1,500 times a year, a robot's last joint has to be joined to the flange that carries the gripper. Let z = 0 be the edge of this piece toward the joint, 80 mm across. The joint's keyhole flange, 74.94 mm wide, enters 4.5 mm deep and is held by ten M3 screws on a 65 mm circle, every 30° except at 0° and 180°; they reach 4.5 mm past its seat. An M2.5 locating screw comes in at 0°, 2.3 mm below the edge. The tool flange bears at z = −11, with a 74.94 mm pilot 2 mm high above an 80 mm shoulder, and has six M3 threads on the same 65 mm circle, at 45° and every 60° from there. A loop of wires inside needs 50 mm of width. Torque reaches 55 N m when the joint is stopped hard.

The tool flange has to be fixed first, from inside, and the joint then covers those screws. Both sets share one circle, so each of the six stands 15° from the nearest of the ten, 8.5 mm away.

I turn the ring from 6061 tube, 80 mm outside with a 54 mm bore for the wire loop, and anodise it. A 75 mm socket, 4.5 mm deep, leaves a web 6.5 mm thick down to the tool flange. The ten M3 threads go right through it, which covers the 4.5 mm that the screws need. The six holes are countersunk, so no head stands up under the joint's flange.

On the far side a thin lip surrounds the pilot and centres it. It stops 0.25 mm short of the shoulder: otherwise lip and web could not both touch, and the screws would bend the web.

The model, in OpenSCAD:

```openscad
// Tool ring.

$fn = 96;

CLEAR = 3.4;  // M3
COUNTERBORE = 5;  // M2.5
SUNK_HEAD = 2.24;
COUPLING_ANGLES = [for (a = [0:30:330]) if (a % 180 != 0) a];
LOCATING_M = 2.5;
SPOT_FACE = 0.1;

// Sizes of the robot's last joint
neck_d = 80;
flange_d = 75;
sunk = 4.5;
locating_z = 2.2;
coupling_pcd = 65;
coupling_m = 3;

PILOT_H = 2;
TOOL_RING_L = 11;
TOOL_BORE = 54;
TOOL_LIP_RELIEF = 0.25;  // the ring's lip only centres the flange, which bears on the face that its screws pass
TOOL_SCREW_ANGLES = [45, 105, 165, 225, 285, 345];

eps = 0.01;

function toward(a, b, size) = a + (b - a) / norm(b - a) * size;

// An outline of [r, z] from corners [r, z] and chamfered corners [r, z, chamfer].
function broken(corners) =
    let (n = len(corners), p = [for (c = corners) [c[0], c[1]]])
    [for (i = [0:n - 1])
        each len(corners[i]) == 3
            ? [for (j = [i + n - 1, i + 1]) toward(p[i], p[j % n], corners[i][2])]
            : [p[i]]];

module tool_ring_section() {
    r = neck_d / 2;
    pilot = flange_d / 2;
    lip = TOOL_LIP_RELIEF - TOOL_RING_L - PILOT_H;
    polygon(broken([
        [TOOL_BORE / 2, -TOOL_RING_L, 0.3], [pilot, -TOOL_RING_L], [pilot, lip, 0.3], [r, lip, 0.4],
        [r, 0, 0.3], [pilot, 0, 0.3], [pilot, -sunk], [TOOL_BORE / 2, -sunk, 0.3]
    ]));
}

module on_pcd(angles) {
    for (a = angles)
        rotate([0, 0, a]) translate([coupling_pcd / 2, 0, 0]) children();
}

// A hole through the web between the ring's two faces
module web_hole(d) {
    translate([0, 0, -TOOL_RING_L - eps])
        cylinder(h = TOOL_RING_L - sunk + 2 * eps, d = d);
}

module countersunk_hole() {
    head_r = 3 * SUNK_HEAD / 2 + 0.1;
    web_hole(CLEAR);
    translate([0, 0, -sunk - head_r])
        cylinder(h = head_r + eps, r1 = 0, r2 = head_r + eps);
}

module locating_hole() {
    translate([0, 0, locating_z - sunk]) rotate([0, 90, 0]) {
        cylinder(h = neck_d, d = LOCATING_M);
        translate([0, 0, neck_d / 2 - SPOT_FACE]) cylinder(h = 4, d = COUNTERBORE);
    }
}

difference() {
    rotate_extrude($fn = 360) tool_ring_section();
    on_pcd(COUPLING_ANGLES) web_hole(coupling_m);
    on_pcd(TOOL_SCREW_ANGLES) countersunk_hole();
    locating_hole();
}
```
